In a robot arm's wrist, three joints run on crossed roller bearings that have their own seals. Each bearing needs its outer ring held down, and the gap round the turning hub kept too narrow for chips.

- Housing face: Ø42, the datum for heights.
- Outer ring: Ø31 outside, Ø26.9 inside, 0.05 mm proud of the face. Inner ring and seal must stay free.
- Hub: Ø24, turning.
- Screws: six M2 on Ø38, heads Ø3.8 and 2 mm high.
- A moving face passes 4 mm above the housing's face.
- Tilting moment: 2.5 N m.

Make 60 a year.

Since the bearing is already sealed, a close gap is enough, and it adds no friction to a small motor. The cap's bore is Ø24.6, which leaves 0.3 mm all round the hub.

Below that bore, the first 1 mm is opened to Ø27. This keeps the cap off the inner ring and the bearing's seal, and leaves a 2 mm wide band that presses on the outer ring alone.

The flange is 1.5 mm thick, so the M2 heads end at 3.5 mm. A Ø33.5 collar inside them reaches the same height and stiffens the flange, and 0.5 mm is left to the moving face.

Turned 6061-T6 is strong enough: the worst screw sees 4 x 2.5 / (6 x 0.038) = 44 N. The six Ø2.2 holes are drilled afterwards.

The model, in build123d:

```python
"""Small bearing cap."""

import math
from build123d import *

CLEAR = {2: 2.2, 3: 3.4, 4: 4.5, 5: 5.5, 6: 6.6, 8: 9}
SEAL = (30, 37, 4)
BOSS_T = 1.5
READER_T = 1
TRACK_GAP = 0.3


class Cartridge:
    """The sizes of one joint drive. z = 0 is the outer face of its output bearing; reducer, motor, brake and both encoder rings follow toward -z."""

    def __init__(self, **sizes):
        vars(self).update(sizes)
        self.z_cup = -self.cross[2] - self.clamp
        self.z_spigot = self.z_cup - BOSS_T + 0.1
        self.z_seat = self.z_cup - self.cup_length
        self.z_motor = self.z_seat - self.spline_w
        self.z_front = self.z_motor - self.lip
        self.z_room = self.z_front - self.ball[2]
        self.z_stack = self.z_room - self.air - self.winding
        self.z_back = self.z_stack - self.stack - self.winding - self.air
        self.z_end = self.z_back - 1
        self.z_rim = self.z_end - self.rim
        self.z_floor = self.z_back - self.ball[2] - self.wave[3]
        self.z_shield = self.z_floor - self.lip + 0.1
        self.z_reader = self.z_shield - self.brake
        self.z_tip = self.z_reader - TRACK_GAP - self.track
        self.z_tube = self.z_tip - TRACK_GAP - self.track
        self.z_tail = self.z_reader - self.reader
        self.z_plug = self.z_reader - READER_T - self.plug[2]


SMALL = Cartridge(  # axes 4 to 6
    name="Small", od=42, circle=38, flange=7, body=33, length=27, screw=2, mount_screw=12, cap=1.5, collar=3.5,
    cross=(20, 31, 5), relief=27, hub=24, hub_top=5, hub_circle=15, hub_holes=4, pin=(0, -7.5), tube=(5, 4.4), bush=2, clamp=1.5,
    spline=30, spline_w=4, spline_circle=25.5, spline_screw=25, cup=20.2, cup_length=15, boss=12.5, pilot=6, boss_circle=9, boss_screw=6, cup_pin=None,
    ball=(8, 12, 2.5), wave=(11.8, 9.8, 0.15, 0.5), lip=0.8, rim=1.7, stator=21, stack=6, winding=2.2, air=0.3, rotor=(9.5, 12.6), shaft_bore=5.5, nose=7.5,
    brake=0, reader=4.5, track=1.1, reader_d=(13.2, 21), tail_circle=17.4, tail_screw=4, plug=(3.4, 6.4, 3), plug_r=8.4, lead=1.5)
X, Y, Z = Vector(1, 0, 0), Vector(0, 1, 0), Vector(0, 0, 1)
DOWN = (Align.CENTER, Align.CENTER, Align.MAX)


def facing(point, way, across=None):
    """A place whose z points along way."""
    way = Vector(way)
    return Plane(point, across or (Y if abs(way.X) > 0.9 else X), way).location


def circle_of(diameter, count, start=0.0):
    return [(diameter / 2 * math.cos(a), diameter / 2 * math.sin(a)) for a in (math.radians(start + k * 360 / count) for k in range(count))]


def outline(plane, *corners, edge=fillet):
    """A sketch through corners (u, v) or (u, v, size): a size rounds that corner, or bevels it with edge=chamfer."""
    corners = [c for c, before in zip(corners, corners[-1:] + corners) if math.dist(c[:2], before[:2]) > 1e-6]
    if sum(a[0] * b[1] - a[1] * b[0] for a, b in zip(corners, corners[1:] + corners[:1])) < 0:
        corners.reverse()
    with BuildSketch(plane) as sketch:
        Polygon(*[c[:2] for c in corners], align=None)
        for u, v, size in (c for c in corners if len(c) > 2):
            edge(sketch.vertices().sort_by_distance((u, v, 0))[0], size)
    return sketch.sketch


def lathe(*corners, mode=Mode.ADD):
    """A turned body about z through corners (diameter, z) or (diameter, z, chamfer)."""
    revolve(outline(Plane.XZ, *[(c[0] / 2, *c[1:]) for c in corners], edge=chamfer), Axis.Z, mode=mode)


def holes(face, spots, diameter, depth):
    """Flat-ended holes into the face, at spots (u, v) on it."""
    with Locations(face), Locations(*spots):
        Cylinder(diameter / 2, depth, align=DOWN, mode=Mode.SUBTRACT)


def level(z, way=1):
    """The face at height z that looks up, or down; u and v on the lower one are x and -y."""
    return facing((0, 0, z), Z * way)


def mount_spots(c, start=0):
    return circle_of(c.circle, 6, start)


c = SMALL

inside = [(SEAL[1], c.collar, 0.3), (SEAL[1], c.collar - SEAL[2]), (SEAL[1] - 2, c.collar - SEAL[2]), (SEAL[1] - 2, 0)] if c.brake else [(c.hub + 0.6, c.collar), (c.hub + 0.6, 1), (c.relief, 1), (c.relief, 0)]
collar = c.circle - 1.9 * c.screw - 0.7
with BuildPart() as cap:
    lathe((c.od, 0, 0.3), (c.od, c.cap, 0.3), (collar, c.cap), (collar, c.collar, 0.5), *inside)
    holes(level(c.cap), mount_spots(c), CLEAR[c.screw], c.cap)

result = cap.part
```
